Cooling air has to rise into a centrifuge bowl round the motor's shaft, while spilt samples must not run down the same way. Design the piece that lines this opening. Heights are from the underside of the bowl's floor at its hole; radii are from the spin axis.

The floor is 1 thick there, flat from the hole's edge at radius 80 out to 88.5. Spills may stand level with it. The motor below has radius 60 up to height 25, with a boss of radius 22 up to 33; it shakes on soft mounts and must not be touched. The spinning drive head, radius 25, starts at 37. The rotor's underside is at 54 outside radius 78, and higher further in, down to a hub of radius 38 at 59, whose skirt of radius 27 reaches down to 43.

About 13 l/s of air must pass. Users wipe it with 70% ethanol, and service lifts it out without tools. 3,000 a year.

Because the motor shakes, the boot is fixed to the bowl only and keeps its distance: 5.5 mm above the motor's top and more than 12 mm round its side. It is moulded in EPDM, which stands ethanol and stretches enough to snap into the floor's hole. Walls are about 2.5 mm.

A groove takes the 1 mm floor. Its root is 0.4 mm larger in radius than the hole, so the rubber presses on the edge. Above the floor a lip runs out to radius 88, with a bead squeezed by 0.4 mm as a second seal.

From there the boot rises as a dome to 33 mm, so a spill would have to climb it. Round the mouth stands a collar 6 mm higher, which turns back splashes that run over the top. The mouth's 35 mm radius leaves 10 mm round the drive head. The air's narrowest way through the boot is under the mouth's edge, over the motor: 2π × 35 × 5.5 = 1,210 mm². At 13 l/s it passes there at 11 m/s.

The model, in build123d:

```python
"""Motor boot. Its groove grips the bowl's edge, the bead of its lip seals on the floor, and its collar keeps spills from the motor."""

from build123d import *

BOWL_T = 1
BOWL_FLOOR = 108
BOWL_HOLE_R = 80
BOWL_STEP = 5
RUBBER, BOOT_TOP, BOOT_MOUTH_R, BOOT_COLLAR, BOOT_SQUEEZE = 2.5, 146, 35, 6, 0.4


def outline(points):
    """A face through corners (u, v) or (u, v, radius)."""
    with BuildSketch() as s:
        with BuildLine():
            Polyline(*[p[:2] for p in points], close=True)
        make_face()
        for u, v, r in (p for p in points if len(p) == 3):
            fillet(s.vertices().sort_by_distance((u, v, 0))[0], r)
    return s.sketch


def turned(profile):
    with BuildPart() as p:
        with BuildSketch(Plane.XZ):
            add(outline(profile))
        revolve(axis=Axis.Z)
    return p.part


BOOT_Z = BOWL_FLOOR + BOWL_STEP
BOOT_H = BOOT_TOP - BOOT_Z
BOOT_INSIDE = [(BOOT_MOUTH_R, BOOT_H + BOOT_COLLAR), (BOOT_MOUTH_R + 0.3, BOOT_H - RUBBER), (BOWL_HOLE_R - 6 - RUBBER, BOOT_H - RUBBER, 7.5), (BOWL_HOLE_R - RUBBER, BOWL_T),
               (BOWL_HOLE_R - RUBBER, -RUBBER)]

r, root = BOWL_HOLE_R, BOWL_HOLE_R + BOOT_SQUEEZE

result = turned([*BOOT_INSIDE, (r + 3, -RUBBER), (r + 4, 0), (root, 0), (root, BOWL_T), (r + 6, BOWL_T), (r + 6.6, BOWL_T - BOOT_SQUEEZE), (r + 7.4, BOWL_T - BOOT_SQUEEZE), (r + 8, BOWL_T),
               (r + 8, BOWL_T + 2), (r, BOWL_T + RUBBER, 2), (r - 6, BOOT_H, 10), (BOOT_MOUTH_R + RUBBER + 0.3, BOOT_H, 2), (BOOT_MOUTH_R + RUBBER, BOOT_H + BOOT_COLLAR)])
```
